We need the bar that frames the top of a bench instrument's recessed front panel and joins it to the case. Measure x forward from the covers' front edge, z up from the case's mid-height, y from its middle.

- Front panel: 2.5 thick, back face at x 9.5, top edge at z 64.25, holes for M3 screws at z 61.25 and y 0, ±190.
- Corner posts: lugs from x 0 to 3.5, y 212 to 221, up to z 75, with 3.4 holes at y ±216.5, z 68. Their screws come from behind. From x 12 forward the ends are filled up to z 64.4.
- End plates: inner faces at y ±221.
- Top cover: starts at x 0, underside at z 86, top at z 87.5. It bends down to its sides with an inside radius of 3.5, and their inner faces are at y ±223.5. From y 19 to 161 (the operator's left) its front is cut away, and a deck plate lies there instead, from z 87.5 to 89, starting 1 behind x 0.

It may reach 50 forward and stand 1 or so above the cover. Loads are only hands and the panel's keys. Indoor equipment, 150 a year.

The section is the same from end to end, and it should be stiff and light over 442 mm. That calls for a hollow 6063-T6 extrusion, sawn to length; a closed hollow of this length cannot be milled. The die is affordable at 150 a year.

Walls are about 3 mm, but the corner where web, top and tongue meet is solid, 11 mm thick. The web behind the panel is 6 mm, because all the threads are in it: three M3 for the panel and two for the posts, each with 12 turns of thread. The web's front face is at x 9.5, where the panel seats. Behind it a recess up to z 77.5 takes the posts' lugs with 2.5 mm to spare.

The nose reaches 42 forward and slopes back to the top, which shelters the panel 30 mm behind it. A 3 mm tongue runs 7 mm under the top cover with a 0.2 mm gap, so the joint shows no opening. The top stands 1 mm above the cover and hides its cut edge. Where the deck plate takes the cover's place, the gap over the tongue is 1.7 mm, and the tongue still lies under the 1 mm slit between bar and plate. The plate stands 0.5 mm above the bar, so that much of its edge shows.

The end plates are 442 mm apart, and the bar is sawn to 441.5 mm: the full length would leave nothing for the saw's tolerance or paint. The upper corners at the tongue's ends are chamfered by 1 mm. Sharp ones would come within 0.12 mm of the cover's bends, or 0.05 mm with the bar against an end plate; chamfered, they keep the 0.2 mm gap.

CAD program (build123d, mm):

```python
"""Upper bezel. Here x runs to the rear, so what the brief measures forward is negative."""

from build123d import *

UP = (0, 0, 1)
REAR = (1, 0, 0)
FRONT = (-1, 0, 0)
LEFT = (0, 1, 0)
UNDER = (Align.CENTER, Align.CENTER, Align.MAX)
BOTH = (1, -1)


def spot(x, y, z, way=UP):
    """A place whose z axis looks that way."""
    return Location(Plane((x, y, z), x_dir=LEFT if way[0] else REAR, z_dir=way))


def out(places, by):
    """The same places, shifted along their own z."""
    return [place * Pos(0, 0, by) for place in places]


CASE_W = 450
CASE_H = 175
COVER_T = 1.5
TRIM_Y, TRIM_Z = CASE_W / 2 + 1, CASE_H / 2 + 1  # the bezel and the end plates stand 1 proud of the covers
TRIM_T = 5
TRIM_IN = TRIM_Y - TRIM_T
POST_D = 26
POST_IN = 212
POST_LUG = 3.5
LUG_Z = 75
NOSE_D, NOSE_Z = 42, 72
PANEL_X = -12
PANEL_T = 2.5
PANEL_HOLES = 122.5
PANEL_BACK, SILL_Z = PANEL_X + PANEL_T, 64.5
BEZEL_WEB = -POST_LUG - PANEL_BACK
BEZEL_L = 2 * TRIM_IN - 0.5  # leaves room for the saw's tolerance and paint
TONGUE_CHAMFER = 1
BEZEL_SCREWS = [spot(0, (POST_IN + TRIM_IN) / 2, j * 68, REAR) for j in BOTH]
PANEL_SCREWS = [spot(PANEL_X, i * 190, j * PANEL_HOLES / 2, FRONT) for i in BOTH for j in BOTH]
PANEL_SPARES = [spot(PANEL_X, 0, j * PANEL_HOLES / 2, FRONT) for j in BOTH]


def span(width):
    return -width / 2, width / 2


def drill(places, d, depth):
    with Locations(*places):
        Cylinder(d / 2, depth, align=UNDER, mode=Mode.SUBTRACT)


def outline(points, plane=Plane.XY):
    """A polygon of (u, v), or (u, v, radius) where the corner is round."""
    with BuildSketch(plane) as sketch:
        area = sum(a[0] * b[1] - a[1] * b[0] for a, b in zip(points, [*points[1:], points[0]]))
        Polygon(*[p[:2] for p in points[::1 if area > 0 else -1]], align=None)
        for u, v, radius in (p for p in points if len(p) == 3):
            fillet(sketch.vertices().sort_by_distance((u, v, 0))[0], radius)
    return sketch.sketch


def along_y(points, y, mode=Mode.ADD):
    """Extrudes an outline of (x, z) between two values of y."""
    extrude(outline(points, Plane.XZ.offset(-y[0])), y[1] - y[0], dir=LEFT, mode=mode)


def bezel_threads(j):
    holes = out(PANEL_SCREWS + PANEL_SPARES, -PANEL_T) + [Rot(turned, 0, 0) * place for turned in (0, 180) for place in out(BEZEL_SCREWS, -POST_LUG)]
    return [place for place in holes if j * place.position.Z > 0]


def bezel_bar(j):
    """The extruded bar above (1) or below (-1) the front panel, with its threads."""
    wall, step, ledge = 3, -35.5, CASE_H / 2 - COVER_T - 0.2
    skin = [(0, TRIM_Z), (-POST_D, TRIM_Z, 2), (-NOSE_D, NOSE_Z, 1), (-NOSE_D, SILL_Z + wall), (step, SILL_Z + wall), (step, SILL_Z), (PANEL_BACK, SILL_Z), (PANEL_BACK, 57),
            (-POST_LUG, 57), (-POST_LUG, LUG_Z + 2.5), (0, LUG_Z + 2.5), (0, ledge - wall), (7, ledge - wall), (7, ledge), (0, ledge)]
    void = [(PANEL_BACK, 78), (-15, TRIM_Z - wall), (1.3 - POST_D, TRIM_Z - wall), (wall - NOSE_D, SILL_Z + 2 * wall), (step + wall, SILL_Z + 2 * wall),
        (step + wall, SILL_Z + wall), (PANEL_BACK, SILL_Z + wall)]
    along_y([(x, j * z, *radius) for x, z, *radius in skin], span(BEZEL_L))
    along_y([(x, j * z) for x, z in void], span(BEZEL_L), Mode.SUBTRACT)
    corner = [(BEZEL_L / 2, ledge), (BEZEL_L / 2 - TONGUE_CHAMFER, ledge), (BEZEL_L / 2, ledge - TONGUE_CHAMFER)]
    for i in BOTH:  # the tongue's ends clear the cover's bends
        extrude(outline([(i * y, j * z) for y, z in corner], Plane.YZ), 7, dir=REAR, mode=Mode.SUBTRACT)
    drill(bezel_threads(j), 3, BEZEL_WEB)  # M3


with BuildPart() as bezel:
    bezel_bar(1)

result = bezel.part
```
